Moving surface for an aircraft's V tail, one design for both sides, 80 a year.

Take the hinge axis at mid-span as datum. The fixed panel leaves an opening 332 mm long, with a round cove of 12 mm diameter about the hinge. The tail's trailing edge lies 40 mm behind the hinge and is 1.2 mm thick. A 2 mm steel wire, fixed in the panel at both ends, is pushed in along the axis from one end after the surface is in place. At mid-span a lever 3 mm thick is glued in from below; its tang reaches from 4 to 19 mm behind the hinge and up to 1 mm below the hinge plane.

It swings ±25°. Air load is about 5 N; the servo can put in 1.1 N·m at the lever. It must turn freely after standing in the sun.

Free turning matters more than strength here. A bore that fits the wire over all 330 mm would bind at the slightest bend, so the surface bears only at both ends and in the middle, 4 mm each, with a 2.3 mm bore. Funnels lead the wire into the middle and far bearings, since nobody can see it once it is inside.

The nose has a 5.3 mm radius, 0.7 mm clear of the cove, and flat faces run back to the trailing edge. At 330 mm long it has 1 mm at each end to grow.

Between the bearings it is hollow, with about 1 mm of wall at the nose. The middle 12 mm stays solid round a 3.2 mm slot for the lever, because the servo's torque enters there. I sinter it in PA12; 5 mm holes through the ends let the powder out. The shape is symmetrical, so one part serves both sides.

The part in CadQuery (millimetres):

```python
"""Ruddervator."""

import math
import cadquery as cq

TAIL_FOIL = (0.12, 0, 0.6)
RUDDER_SPAN = (15, 345)
RUDDER_CHORD = 40
RUDDER_NOSE = 5.3
RUDDER_WIRE = 2
RUDDER_LAND = 4
ARM = 20
HORN_THICK, HORN_TANG = 3, (4, 19, -1)  # the tang: from, to, top


def control_section(nose, chord, drop, edge, x0, x1):
    """A round nose about the hinge and two faces to the trailing edge, which lies drop below the hinge."""
    def touch(side):
        y, z = chord, side * edge - drop
        turn = math.atan2(z, y) + side * math.acos(nose / math.hypot(y, z))
        return (nose * math.cos(turn), nose * math.sin(turn))
    return (
        cq.Workplane("YZ", origin=(x0, 0, 0))
        .moveTo(*touch(1))
        .lineTo(chord, edge - drop)
        .lineTo(chord, -edge - drop)
        .lineTo(*touch(-1))
        .threePointArc((-nose, 0), touch(1))
        .close()
        .extrude(x1 - x0)
    )


def horn_pocket():
    front, back, top = HORN_TANG
    return (
        cq.Workplane("XY")
        .box(HORN_THICK + 0.2, back - front + 0.2, top + ARM, centered=(True, False, False))
        .translate((0, front - 0.1, -ARM))
    )


half, land, bore = (RUDDER_SPAN[1] - RUDDER_SPAN[0]) / 2, RUDDER_LAND, RUDDER_WIRE + 0.3

flap = control_section(RUDDER_NOSE, RUDDER_CHORD, 0, TAIL_FOIL[2], -half, half)

# hollow round the hinge
for x0, x1 in ((6, half - 2 * land), (2 * land - half, -6)):
    flap = flap.cut(control_section(RUDDER_NOSE - 1, RUDDER_CHORD - 11, 0, 0.8, x0, x1))
for side in (1, -1):
    flap = flap.cut(
        cq.Workplane("YZ", origin=(side * 7, 8, 0)).circle(5 / 2).extrude(side * (half - 7))
    )

for side in (1, -1):  # funnels lead the wire into the bearings
    for x, way in ((land / 2, 1), (half - land, -1)):
        funnel = cq.Solid.makeCone(
            bore / 2, RUDDER_NOSE - 1.5, land + 0.1,
            cq.Vector(side * x, 0, 0), cq.Vector(side * way, 0, 0),
        )
        flap = flap.cut(cq.Workplane(obj=funnel))

wire = cq.Workplane("YZ", origin=(-half, 0, 0)).circle(bore / 2).extrude(2 * half)
flap = flap.cut(wire).cut(horn_pocket())

result = flap
```
